This part roofs a model servo's gears, holds their upper bearings and hangs the servo in its bay. 20,000 a year; dust and vibration. Datum: servo underside, mid-length; x towards the output.

- Case below: 39.55×19.55 mm at z=28, with lips 37.7×17.7, up to 2.5 high.
- Output, x=10: bearing 10×2.5, lower face z=37.2, loaded with 245 N; 6 mm shaft passes out; horn above z=41.
- Bushes, lower faces z=36.8: 3.5×2 at x=-1; 2.5×2.3 at x=-10.
- Wheels: 17.2 across at x=10, z=29.3–33.4; 14.5 at x=-1, z=34–36.6; 14.8 at x=-10, up to z=28.9.
- Stop a 2 mm pin, 5.8 from the output, tip z=35.9, at 90° either side of +x; 224 N.
- 2 mm screws: four from below at (±17.7, ±7.7), tips z=32.9; two from above at (3, ±8), 16 long, heads 3.5, threading below z=28.
- Bay plate top z=28; 4.4 mm grommets on 48×10.
- Label 11.2×15.4×0.2.

Bearing, bushes, stops and fixings all want accurate places in one piece, so I mould it in PA6-GF30, with one core forming the chamber and the seats of bearing and bushes. Their spacing then comes from the tool.

The side walls are 1.1 mm at the seam, which leaves 17.8 mm for the 17.2 mm wheel. The bearing seat is 0.03 mm tight, and its shoulder touches the outer ring alone; the shaft leaves through a 6.2 mm hole.

For the 224 N stop load I put two blocks, 4.2 mm thick, against pillars at the walls. They are cored beside the wall, behind a 1.4 mm face, out of the line of the force. The same pillars carry the pull of the top screws down to the seam.

The lugs are 2.5 mm thick, with a gusset each and slotted holes for the grommets. The label lies in a 0.2 mm recess.

The model, in CadQuery:

```python
"""Top cover."""

from math import radians, tan
import cadquery as cq

LENGTH = 40
WIDTH = 20
CORNER_R, EDGE_R = 0.5, 0.25
UPPER_SEAM = 28
DRAFT = 0.6
WALL, INSIDE_R = 1.2, 0.4
LEAD_IN = 0.3
CASE_SCREW_X, CASE_SCREW_Y = 17.7, 7.7
TOP_SCREW_X, TOP_SCREW_Y = 3, 8
CASE_SCREWS = [(i * CASE_SCREW_X, j * CASE_SCREW_Y) for i in (-1, 1) for j in (-1, 1)]
TOP_SCREWS = [(TOP_SCREW_X, j * TOP_SCREW_Y) for j in (-1, 1)]
SCREW_D = 2
SCREW_CLEAR_D = 2.2
SCREW_PILOT_D = 1.7
COLUMN_R = 2  # plastic round a corner screw
SHOULDER_Z, ROOF_Z = 36.8, 39
ROOF_W, ROOF_END_X, ROOF_BLEND_R, PLATFORM_D = 19, -19.4, 1.2, 19.7
LUG_SPAN, LUG_T, LUG_R = 54, 2.5, 2  # standard servo bay: cut-out 41 x 20.5, holes 48 x 10
MOUNT_X, MOUNT_Y, MOUNT_D, MOUNT_SLOT = 48, 10, 4.4, 2.4
GUSSET_L, GUSSET_H, GUSSET_T = 4, 2.6, 0.8
BOSS_D, BOSS_Z, CROWN_D, CROWN_Z, SHAFT_HOLE_D = 12.8, 40.3, 11, 40.7, 6.2
RIBS, RIB_T, RIB_R, RIB_H = 6, 0.5, 9.5, 1
PAD_X, PAD_L, PAD_W, PAD_Z, PAD_EDGE_R = -7.3, 12.6, 16.6, 40.1, 0.15
LABEL_L = 11.2
LABEL_W = 15.4
LABEL_T = 0.2
PIN_PAD_D, PIN_PAD_Z = 5, 39.5
TOP_SEAT_D, TOP_SEAT_Z = 3.7, 38.4
COVER_WALL, CEILING_Z = 1.1, 37.7
STOP_FACE_T, STOP_CORE_Y = 1.4, 7
PILLAR_Y, CHANNEL_Z, BEARING_RING_Z = 7.4, 37, 37.2
STOP_T = 4.2
STOP_Z = 33.9


def stage(module, pinion, wheel):
    """The pitch diameters of a pinion and its wheel, from their tooth counts."""
    return module * pinion, module * wheel


def centres(pinion, wheel):
    return (pinion + wheel) / 2


SECOND_PINION, THIRD_WHEEL = stage(0.4, 10, 35)  # at stall 1350 MPa on the flanks and 230 in the roots
THIRD_PINION, OUTPUT_WHEEL = stage(0.5, 11, 33)  # at stall 1350 MPa on the flanks and 280 in the roots
OUTPUT_X = 10
CENTRE_X = OUTPUT_X - centres(THIRD_PINION, OUTPUT_WHEEL)
OUTER_X = CENTRE_X - centres(SECOND_PINION, THIRD_WHEEL)

# bushes: d, length, press
PIN_BUSH = (3.5, 2, 0.04)  # the cover's bush at x = -1
JOURNAL_BUSH = (2.5, 2.3, 0.03)  # the cover's bush at x = -10
BUSH_PROUD, COVER_BUSH_Z = 0.1, 36.8  # the gears' ends run on the bushes
COVER_BUSHES = [(CENTRE_X, PIN_BUSH), (OUTER_X, JOURNAL_BUSH)]
BEARING_D = 10
BEARING_W = 2.5
COVER_SEAT_PRESS = 0.03
OUTER_RING_BORE = 8.8
RING_RELIEF = 0.2
UPPER_BEARING_Z = 37.2
STOP_PIN_Z = 30.9
STOP_PIN_D = 2
STOP_PIN_L = 5


def lean(height):
    return abs(height) * tan(radians(DRAFT))


def rounded(length, width, radius):
    """A rectangle with rounded corners."""
    return cq.Sketch().rect(length, width).vertices().fillet(radius)


def spun(points):
    """A round piece about the z axis, from the (radius, z) points of its half section."""
    return cq.Workplane("XZ").polyline(points).close().revolve(360, (0, 0, 0), (0, 1, 0))


def peg(d, root, tip):
    """A round boss, or the core pin of a hole: d across at its tip, and drafted towards its root."""
    return spun([(0, root), (d / 2 + lean(tip - root), root), (d / 2, tip), (0, tip)])


def block(x0, x1, y0, y1, root, tip, radius):
    """A rib or pad with rounded corners: x0 to x1 by y0 to y1 at its tip, and drafted towards its root."""
    grow = lean(tip - root)
    return (
        cq.Workplane("XY", origin=((x0 + x1) / 2, (y0 + y1) / 2, root))
        .placeSketch(rounded(abs(x1 - x0) + 2 * grow, abs(y1 - y0) + 2 * grow, radius + grow))
        .extrude(tip - root, taper=DRAFT)
    )


def corner_columns(root, tip):
    """The plastic round the four long screws; it runs on into the walls."""
    return [block(i * (CASE_SCREW_X - COLUMN_R), i * (LENGTH / 2 + COLUMN_R), j * (CASE_SCREW_Y - COLUMN_R), j * (WIDTH / 2 + COLUMN_R), root, tip, COLUMN_R) for i in (-1, 1) for j in (-1, 1)]


def gear_chamber():
    """The room inside the top cover."""
    step_z = SHOULDER_Z - WALL
    room = (
        cq.Workplane("XY", origin=(0, 0, UPPER_SEAM))
        .rect(LENGTH - 2 * COVER_WALL, WIDTH - 2 * COVER_WALL)
        .extrude(step_z - UPPER_SEAM, taper=DRAFT)
        .faces(">Z").edges().fillet(INSIDE_R)
    )
    foot_x = ROOF_END_X + WALL
    room = room.union(
        cq.Workplane("XZ")
        .polyline([(foot_x, step_z), (OUTPUT_X, step_z), (OUTPUT_X, CEILING_Z), (foot_x + CEILING_Z - step_z, CEILING_Z)])
        .close()
        .extrude(ROOF_W / 2 - WALL, both=True)
    )
    room = room.union(peg(PLATFORM_D - 2 * WALL, step_z - INSIDE_R, CEILING_Z).translate((OUTPUT_X, 0, 0)))
    room = room.union(block(PAD_X - PAD_L / 2 + WALL, PAD_X + PAD_L / 2 - WALL, WALL - PAD_W / 2, PAD_W / 2 - WALL, CEILING_Z, PAD_Z - LABEL_T - WALL, 1))
    for column in corner_columns(ROOF_Z, UPPER_SEAM):
        room = room.cut(column)
    for j in (-1, 1):  # pillars that carry the top screws' pull down to the seam
        room = room.cut(block(TOP_SCREW_X - COLUMN_R, TOP_SCREW_X + COLUMN_R, j * PILLAR_Y, j * WIDTH, ROOF_Z, UPPER_SEAM, 0.3))
    for x, y in TOP_SCREWS:
        room = room.cut(peg(TOP_SEAT_D + 0.6, ROOF_Z, CHANNEL_Z).translate((x, y, 0)))
    for x, (d, length, press) in COVER_BUSHES:  # their bosses
        room = room.cut(peg(d + 2.4, PAD_Z, COVER_BUSH_Z + BUSH_PROUD).translate((x, 0, 0)))
    # bearing ring
    room = room.cut(peg(BEARING_D + 2, ROOF_Z, BEARING_RING_Z).translate((OUTPUT_X, 0, 0)))
    face_x = OUTPUT_X - STOP_PIN_D / 2 - lean(STOP_PIN_Z + STOP_PIN_L - STOP_Z)
    for j in (-1, 1):  # stop blocks, backed by the pillars; each is cored beside the wall, out of the line of the pin's force
        room = room.cut(block(face_x - STOP_T, face_x, j * (BEARING_D / 2 + 0.1), j * WIDTH, ROOF_Z, STOP_Z, 0.2))
        room = room.union(block(face_x - STOP_T + 0.8, face_x - STOP_FACE_T, j * STOP_CORE_Y, j * (STOP_CORE_Y + WALL), STOP_Z - 0.5, CEILING_Z, 0.4))
    return room


def raised_roof():
    end_slope = (
        cq.Workplane("XZ")
        .polyline([(ROOF_END_X - 1, SHOULDER_Z - 1), (ROOF_END_X + 3, SHOULDER_Z + 3), (ROOF_END_X - 1, SHOULDER_Z + 3)])
        .close()
        .extrude(ROOF_W, both=True)
    )
    return (
        cq.Workplane("XY", origin=((ROOF_END_X + OUTPUT_X) / 2, 0, SHOULDER_Z))
        .rect(OUTPUT_X - ROOF_END_X, ROOF_W)
        .extrude(ROOF_Z - SHOULDER_Z, taper=3)
        .cut(end_slope)
        .faces(">Z").edges("<X").fillet(ROOF_BLEND_R)
        .edges()
        .filter(lambda e: e.Center().z > SHOULDER_Z + 0.5 and e.Center().x < 0 and abs(e.Center().y) > 1)
        .fillet(EDGE_R)
    )


def platform():
    """The round platform and the stepped bearing boss on it."""
    boss = spun([(0, SHOULDER_Z - 1), (PLATFORM_D / 2, SHOULDER_Z - 1), (PLATFORM_D / 2 - 0.05, ROOF_Z), (BOSS_D / 2 + 0.05, ROOF_Z), (BOSS_D / 2, BOSS_Z),
                 (CROWN_D / 2 + 0.05, BOSS_Z), (CROWN_D / 2, CROWN_Z), (0, CROWN_Z)])
    rims = [(PLATFORM_D / 2 - 0.05, ROOF_Z), (BOSS_D / 2, BOSS_Z), (CROWN_D / 2, CROWN_Z)]
    return (
        boss.edges("%CIRCLE")
        .filter(lambda e: any(abs(e.radius() - r) + abs(e.Center().z - z) < 0.01 for r, z in rims))
        .fillet(0.15)
    )


def boss_rib():
    inner = BOSS_D / 2 - 0.3
    return (
        cq.Workplane("XZ")
        .polyline([(inner, ROOF_Z - 0.5), (RIB_R, ROOF_Z - 0.5), (RIB_R, ROOF_Z + 0.03), (inner, ROOF_Z + RIB_H + 0.1)])
        .close()
        .extrude(RIB_T / 2, both=True)
    )


def lugs():
    """Both lugs as one plate, with their slotted holes and rounded upper edges."""
    plate = (
        cq.Workplane("XY", origin=(0, 0, UPPER_SEAM))
        .placeSketch(rounded(LUG_SPAN, WIDTH, LUG_R))
        .extrude(LUG_T, taper=DRAFT)
    )
    for i in (-1, 1):
        for j in (-1, 1):
            plate = plate.cut(peg(MOUNT_D, UPPER_SEAM + LUG_T, UPPER_SEAM).translate((i * MOUNT_X / 2, j * MOUNT_Y / 2, 0)))
    slots = (
        cq.Workplane("XY", origin=(0, 0, UPPER_SEAM))
        .rarray(LUG_SPAN, MOUNT_Y, 2, 2)
        .rect(LUG_SPAN - MOUNT_X, MOUNT_SLOT)
        .extrude(LUG_T)
    )
    return plate.cut(slots).faces(">Z").edges().fillet(EDGE_R)


def seat(d, mouth, floor):
    """A straight blind hole with a lead-in at its mouth."""
    return spun([(0, mouth), (d / 2 + LEAD_IN, mouth), (d / 2, mouth + LEAD_IN), (d / 2, floor), (0, floor)])


lug_z = UPPER_SEAM + LUG_T
cover = (
    cq.Workplane("XY", origin=(0, 0, UPPER_SEAM))
    .placeSketch(rounded(LENGTH, WIDTH, CORNER_R))
    .extrude(SHOULDER_Z - UPPER_SEAM, taper=DRAFT)
    .faces(">Z").edges().fillet(EDGE_R)
    .union(lugs())
)

# gussets
x = LENGTH / 2
gusset = (
    cq.Workplane("XZ")
    .polyline([(x - 0.5, lug_z), (x + GUSSET_L, lug_z), (x - 0.5, lug_z + GUSSET_H * (1 + 0.5 / GUSSET_L))])
    .close()
    .extrude(GUSSET_T / 2, both=True)
)
cover = cover.union(gusset).union(gusset.mirror("YZ"))

cover = cover.union(raised_roof())
cover = cover.union(platform().translate((OUTPUT_X, 0, 0)))
for i in range(RIBS):
    cover = cover.union(boss_rib().rotate((0, 0, 0), (0, 0, 1), i * 360 / RIBS).translate((OUTPUT_X, 0, 0)))
cover = cover.union(peg(PIN_PAD_D, ROOF_Z - 0.5, PIN_PAD_Z).translate((CENTRE_X, 0, 0)))

# label pad
label = (
    cq.Workplane("XY", origin=(PAD_X, 0, PAD_Z - LABEL_T))
    .placeSketch(rounded(LABEL_L + 0.2, LABEL_W + 0.2, 0.4))
    .extrude(LABEL_T)
)
pad = (
    cq.Workplane("XY", origin=(PAD_X, 0, ROOF_Z))
    .placeSketch(rounded(PAD_L, PAD_W, 0.3))
    .extrude(PAD_Z - ROOF_Z, taper=3)
    .faces(">Z").edges().fillet(PAD_EDGE_R)
    .cut(label)
)
cover = cover.union(pad)

cover = cover.cut(gear_chamber())

# bearing seat; its shoulder bears on the outer ring only
r, top = (BEARING_D - COVER_SEAT_PRESS) / 2, UPPER_BEARING_Z + BEARING_W
bearing_seat = spun([(0, STOP_Z), (r + LEAD_IN + 0.05, STOP_Z), (r + LEAD_IN, BEARING_RING_Z), (r, BEARING_RING_Z + LEAD_IN), (r, top), (OUTER_RING_BORE / 2, top), (OUTER_RING_BORE / 2, top + RING_RELIEF),
                     (SHAFT_HOLE_D / 2 + RING_RELIEF, top + RING_RELIEF), (SHAFT_HOLE_D / 2, top + 2 * RING_RELIEF), (SHAFT_HOLE_D / 2, CROWN_Z), (0, CROWN_Z)])
cover = cover.cut(bearing_seat.translate((OUTPUT_X, 0, 0)))

for x, (d, length, press) in COVER_BUSHES:
    cover = cover.cut(seat(d - press, COVER_BUSH_Z + BUSH_PROUD, COVER_BUSH_Z + length).translate((x, 0, 0)))
for x, y in CASE_SCREWS:
    cover = cover.cut(seat(SCREW_PILOT_D, UPPER_SEAM, SHOULDER_Z - 2 * WALL).translate((x, y, 0)))
for j in (-1, 1):  # each top screw runs down an open channel in its pillar
    r = SCREW_CLEAR_D / 2
    cover = cover.cut(block(TOP_SCREW_X - r, TOP_SCREW_X + r, j * (PILLAR_Y - 2), j * (TOP_SCREW_Y + r), UPPER_SEAM, CHANNEL_Z, r - 0.05))
for x, y in TOP_SCREWS:
    cover = cover.cut(peg(SCREW_D + 0.1, CHANNEL_Z, TOP_SEAT_Z).translate((x, y, 0)))
    cover = cover.cut(peg(TOP_SEAT_D, PAD_Z, TOP_SEAT_Z).translate((x, y, 0)))

result = cover
```
